A cable enters the side wall of a small stage. This fitting clamps its screen inside the wall and steadies its jacket outside. Depths are from the wall's outer face.
1. Hole: M5 x 0.5, full thread to 4.4 mm.
2. The screen ends in a metal ring, 4.3 mm across, whose near face is 3.6 mm deep. The fitting must press on it before anything else touches.
3. Cable jacket: 2.6 mm. A rubber ring, 2.5 mm bore and 1 mm cord, is to grip it, squeezed by about a fifth.
4. It is run in by hand, and may stand out 8 mm at most. The axis is 5 mm above the bench.
5. Wiped with isopropanol. 200 a year.

The clamping end must touch first. The shank is therefore 3.8 mm long against a depth of 3.6, which holds the head 0.2 mm off the wall.

The head is 5.5 mm across and 4 mm long, with a diamond knurl 0.1 mm deep for the fingers and a tapered nose. Inside it, a groove of 4.2 mm leaves 0.8 mm between its floor and the 2.6 mm jacket. The 1 mm cord is thus squeezed by 20%. The groove is 1.3 mm wide, so the rubber has room to spread.

The bore is 2.8 mm, widening to 3.3 mm in the outer 3 mm. A neck of 4.3 mm behind the head gives the threading tool its run-out, and a short taper leads the thread in. Everything but the knurl is round, so it is turned from 303 stainless, which needs no coating against wiping.

The part in CadQuery (millimetres):

```python
"""Cable bushing. The shoulder, at z = 0, stays off the wall. The end of the thread clamps the ferrule, and a groove in the head holds the grip ring."""

import cadquery as cq

BUSHING_D = 5.5
BUSHING_L = 4
NOSE_D, NOSE_L, LIP, MOUTH_D = 4.4, 1.8, 0.15, 3.3
KNURL_PITCH, KNURL_DEPTH, KNURL_TEETH, KNURL_ROWS = 0.6, 0.1, 28, 6
MOUTH_DEPTH = 3
CABLE_HOLE = 2.8
GLAND_D = 5
GLAND_DEPTH = 5.2
HEAD_GAP = 0.2
NECK_D = 4.3
NECK_L = 1.1
FERRULE_T = 1.6
RING_GROOVE_D = 4.2
RING_GROOVE_W = 1.3
RING_Z = 1.2
SHANK_L, THREAD_LEAD = GLAND_DEPTH + HEAD_GAP - FERRULE_T, (GLAND_D - NECK_D) / 2

bushing = (
    cq.Workplane("XZ")
    .polyline([
        (0, -SHANK_L), (NECK_D / 2, -SHANK_L), (GLAND_D / 2, THREAD_LEAD - SHANK_L), (GLAND_D / 2, -NECK_L),
        (NECK_D / 2, -NECK_L), (NECK_D / 2, 0), (BUSHING_D / 2, 0), (BUSHING_D / 2, BUSHING_L - NOSE_L),
        (NOSE_D / 2, BUSHING_L - LIP), (NOSE_D / 2 - LIP, BUSHING_L), (0, BUSHING_L),
    ])
    .close()
    .revolve(360, (0, 0, 0), (0, 1, 0))
    .faces(">Z")
    .workplane(origin=(0, 0, BUSHING_L))
    .cboreHole(CABLE_HOLE, MOUTH_D, MOUTH_DEPTH)
    .cut(cq.Workplane("XY", origin=(0, 0, RING_Z)).cylinder(RING_GROOVE_W, RING_GROOVE_D / 2))
)

# one pit of the diamond knurl
pit = (
    cq.Workplane("ZY", origin=(BUSHING_D / 2, 0, 0))
    .polygon(4, 0.8 * KNURL_PITCH)
    .extrude(KNURL_DEPTH, taper=45)
    .val()
)
pits = [
    pit.moved(cq.Location((0, 0, (row + 1) * KNURL_PITCH / 2), (0, 0, 1), (tooth + row / 2) * 360 / KNURL_TEETH))
    for row in range(KNURL_ROWS)
    for tooth in range(KNURL_TEETH)
]

result = bushing.cut(cq.Workplane(obj=cq.Compound.makeCompound(pits)))
```
